A robot's head turns 45 degrees each way on this upright shaft, and a 4 mm cable must pass up through its middle. Measured up from the lower bearing's underside, it runs in two 6005 bearings (25 x 47 x 12) at 0 to 12 and 34.5 to 46.5 mm, carries a 25.04 mm bore belt pulley from -17 mm up with its set screw at -4, faces a Hall switch on the +y side, 13.5 mm from the axis at 23.5, meets at 53.5 two 5 mm stop pins on a 29 mm radius, 58 degrees to each side of the switch, and at 112.5 supports the neck, which has an 18.3 mm centring hole, M4 screws at (±13.5, ±9) and a 68 mm bore round it. The head and neck weigh about 1.1 kg and lean up to 20 degrees, the belt gives up to 1.2 N m, and 120 are needed a year.

The loads are small: 1.2 N m on a 29 mm radius is 41 N at a stop pin. The bearings and the cable set the sizes, so I turn the spindle from 6061 aluminium, which is light and doesn't draw off the home magnet's field.

The journal is 25.01 mm, a light press in both inner rings, and steps up to 30 mm above the upper bearing, which seats against that shoulder. A 13 mm bore leaves the 4 mm cable room to twist instead of rubbing.

At the top a 46 mm flange carries the neck, with an 18 mm pilot to centre it. The flange is 14 mm thick because its blind M4 holes have 9 mm of thread and 2.8 mm of drill run-on.

Three small cuts finish it: a flat for the pulley's screw, a 2.4 mm deep pocket for the magnet, and a hole for a pressed pin that meets the stops.

CAD program (FreeCAD, mm):

```python
"""Spindle. Hollow for the head's loom, with a flat for the pulley's screw, a pocket for the home magnet and a hole for the stop pin.

It is drawn up from its lower end, 19.5 below the lower bearing's underside. SPINDLE_Z0, DECK_UNDER and the names that end in _Z are heights above the floor;
SHELF_Z + HOUSING_H is the top of the upper bearing."""

import FreeCAD as App
import Part
from FreeCAD import Vector

BEARINGS = {"6005": (25, 47, 12, 32)}       # bore, outside, width, inner ring
JOURNAL_GRIP = 0.01
PIN_GRIP = 0.02
SHELF_Z = 1288
HOUSING_H = 44
HOME_Z = 1309
STOP_PIN_Z = 1339
STOP_PIN_D = 5
SPINDLE_Z0, SPINDLE_BORE, SPINDLE_NECK, SPINDLE_FLANGE, SPINDLE_PILOT, SPINDLE_FLAT = 1266, 13, 30, (46, 14), (18, 5), 12
DECK_UNDER = 1398                           # where the neck sleeve lies on the spindle
YOKE_SCREWS = [(x, y) for x in (-13.5, 13.5) for y in (-9, 9)]
SET_Z = 1281.5                              # the pulley's set screw


def block(x, y, z):
    """A box between pairs of coordinates."""
    return Part.makeBox(abs(x[1] - x[0]), abs(y[1] - y[0]), abs(z[1] - z[0]), Vector(min(x), min(y), min(z)))


def rod(point, way, d, length, back=0.0):
    """A cylinder from back behind a point to length ahead of it."""
    return Part.makeCylinder(d / 2, length + back, Vector(*point) - Vector(*way).normalize() * back, Vector(*way))


def turned(profile):
    """A body round z from corners (diameter, z)."""
    points = [Vector(d / 2, 0, z) for d, z in profile]
    face = Part.Face(Part.makePolygon(points + points[:1]))
    return face.revolve(Vector(0, 0, 0), Vector(0, 0, 1), 360)


def blind_thread(point, way, size, depth):
    """A tapped hole, and the core drill's run-on beneath it."""
    pitch = {3: 0.5, 4: 0.7, 6: 1, 8: 1.25}[size]
    return rod(point, way, size, depth).fuse(rod(point, way, round(size - pitch, 1), depth + 4 * pitch))


SPINDLE_SHOULDER, SPINDLE_TOP = SHELF_Z + HOUSING_H - SPINDLE_Z0, DECK_UNDER - SPINDLE_Z0

d, (flange, thick), (pilot, high), top = BEARINGS["6005"][0] + JOURNAL_GRIP, SPINDLE_FLANGE, SPINDLE_PILOT, SPINDLE_TOP
part = turned([(SPINDLE_BORE, 1), (SPINDLE_BORE + 2, 0), (d - 1.6, 0), (d, 0.8), (d, SPINDLE_SHOULDER), (SPINDLE_NECK, SPINDLE_SHOULDER), (SPINDLE_NECK, top - thick),
               (flange, top - thick), (flange, top), (pilot, top), (pilot, top + high - 0.5), (pilot - 1, top + high),
               (SPINDLE_BORE + 2, top + high), (SPINDLE_BORE, top + high - 1)])
for x, y in YOKE_SCREWS:
    part = part.cut(blind_thread((x, y, top), (0, 0, -1), 4, 9))
flat = SET_Z - SPINDLE_Z0
part = part.cut(block((-d, d), (SPINDLE_FLAT, d), (flat - 3, flat + 3)))
part = part.cut(rod((0, d / 2 - 2.4, HOME_Z - SPINDLE_Z0), (0, 1, 0), 4.1, 5))
part = part.cut(rod((0, 0, STOP_PIN_Z - SPINDLE_Z0), (0, 1, 0), STOP_PIN_D - PIN_GRIP, SPINDLE_NECK))

result = part
Part.show(result)
```
